Between a toy robot's trunk and its head sits this small piece. Datum: the neck's centre, at the height of the seats in the chest panel; x sideways, z up, in mm.
- Chest panel: a seat 6.6 wide, with round ends centred at x ±9.6; the surface around it is at z 0.5.
- Trunk below: takes a 2 x 8 tapping screw at each of these centres, driven from above; heads 3.8 across, 1.66 high. These screws must also clamp the panel.
- Head: two halves that close round the neck from front and back. Their floor lies from z 0.55 to 2.35, with an opening 26.2 x 9.2, corners 2.
- The head's lead comes up through a way 12.4 x 5 in the middle.
- The head may neither turn nor lift off when the 326 g robot is picked up by it. A lean on the head goes straight to the panel.
- 100,000 a year.

Since the head closes from front and back, the neck can hold it by shape alone. A stem of 26 x 9 mm fills the opening and keeps the head from turning. Above it a flange, 1.5 mm thick and 1.8 mm wider all round, keeps the head down, with up to 0.12 mm of play over its floor. The 3.2 N of a lifted robot is little for it.

Only two round feet of 6.4 mm touch the panel. The stem ends about 0.2 mm above the panel's surface, so the screws press the feet, and through them the panel, onto the trunk.

Each screw head bears on 1.4 mm of material and ends about 0.9 mm below the flange's top. The way for the lead passes between the two screws.

It is an ABS moulding, parted at the flange's lower edge; straight pins form all the holes.

CAD program (build123d, mm):

```python
"""Neck. Here z = 0 is the flange's lower face, 2.47 above the seats in the chest panel."""

import math
from build123d import *

HEAD_Z = 150
DRAFT = 0.6
PLAY = 0.1
CLEAR_D = 2.3
COUNTERBORE_D = 4.3
TUBE_D = 6.6
TUBE_FLOOR = 1.4
LEAD_IN = 0.3
HEAD_WALL = 1.8
HEAD_BASE = -27.85
NECK_W, NECK_D, NECK_FLANGE, NECK_SCREW_X = 26, 9, 1.8, 9.6
NECK_HOLE_W, NECK_HOLE_D = 12.4, 5  # passes the head's plug
CHEST = [  # y, z on the centre line
    (-34.8, 53), (-34.1, 74), (-33, 89), (-31.3, 99.5), (-27.6, 109), (-23.6, 114.2),
    (-17.6, 118.2), (-10, 120.1), (0, 120.7), (15, 120.95), (34, 121.25),
]
TORSO_TOP = CHEST[8][1]
PANEL_T = 1.4
X = Vector(1, 0, 0)
Z = Vector(0, 0, 1)
SUB = Mode.SUBTRACT
SIDES = (1, -1)


def tan(degrees):
    return math.tan(math.radians(degrees))


def level(z):
    return Plane.XY.offset(z)


def rod(d, start, way, length, draft=0):
    """A cylinder, or a cone that narrows from its start by the draft."""
    plane = Plane(start, z_dir=way)
    if draft:
        return Solid.make_cone(d / 2, d / 2 - length * tan(draft), length, plane)
    return Solid.make_cylinder(d / 2, length, plane)


def prism(sketch, plane, length, draft=0):
    with BuildPart() as body:
        extrude(plane * sketch, length, dir=plane.z_dir, taper=draft)
    return body.part


def rounded(w, h, r, at=(0, 0)):
    with BuildSketch() as outline:
        with Locations(at):
            RectangleRounded(w, h, r) if r else Rectangle(w, h)
    return outline.sketch


def bore(d, start, way, length, draft=0):
    add(rod(d, start, way, length, draft), mode=SUB)


NECK_Z, NECK_TOP, NECK_SEAT_Z = TORSO_TOP + PANEL_T + 0.2, HEAD_Z + HEAD_BASE + HEAD_WALL + 0.12, TORSO_TOP + 0.9

# Its two screws clamp the chest panel to the torso's roof; the head closes round it, under its flange
seat = NECK_SEAT_Z - NECK_TOP
with BuildPart() as neck:
    with BuildSketch():
        RectangleRounded(NECK_W + 2 * NECK_FLANGE, NECK_D + 2 * NECK_FLANGE, 2 + NECK_FLANGE)
    extrude(amount=1.5)
    chamfer(neck.edges().group_by(Axis.Z)[0], LEAD_IN)
    add(prism(rounded(NECK_W, NECK_D, 2), Plane((0, 0, 0), z_dir=-Z, x_dir=X), NECK_TOP - NECK_Z, DRAFT))
    for s in SIDES:
        add(rod(TUBE_D - 2 * PLAY, (s * NECK_SCREW_X, 0, seat), Z, 1))
        bore(CLEAR_D, (s * NECK_SCREW_X, 0, seat), Z, TUBE_FLOOR)
        bore(COUNTERBORE_D, (s * NECK_SCREW_X, 0, seat + TUBE_FLOOR), Z, 6, -DRAFT)
    add(prism(rounded(NECK_HOLE_W, NECK_HOLE_D, 1), level(seat), 8, -DRAFT), mode=SUB)

result = neck.part
```
